M8 bolts pass across a steel box tube, 100 mm wide with 2.5 mm walls, and would squeeze it flat when tightened. This part sits round the bolt inside the tube and takes the clamping force, 12 kN. Both walls have a 12.1 mm hole on the bolt's axis. The tube slides between plates with only 0.8 mm of play on each side, so nothing may stand proud of its faces, welds included. There are thirteen in each machine, 2,600 a year.

It is a plain piece of drawn tube, 12 mm outside and 9 mm inside, sawn to length. The outside slips into the 12.1 mm holes, and the bore clears an M8 bolt by 1 mm.

The ring's area is 49.5 mm², so 12 kN gives 242 MPa. That is above the yield of S235, hence S355.

The length is 97.5 mm, not 100. Each end then stops 1.25 mm below the tube's face, halfway through the wall. The weld fills that recess and can be dressed flush, which leaves the play beside the tube free. At 2,600 a year a single saw cut at each end, with no turning, keeps it cheap.

The part in CadQuery (millimetres):

```python
"""Beam sleeve."""

import cadquery as cq

BEAM = (100, 50)
BEAM_WALL = 2.5
CRUSH_D = 12
CRUSH_WALL = 1.5

width = BEAM[0]
wall = BEAM_WALL

result = (
    cq.Workplane("XY")
    .circle(CRUSH_D / 2)
    .circle(CRUSH_D / 2 - CRUSH_WALL)
    .extrude(width - wall)
)
```
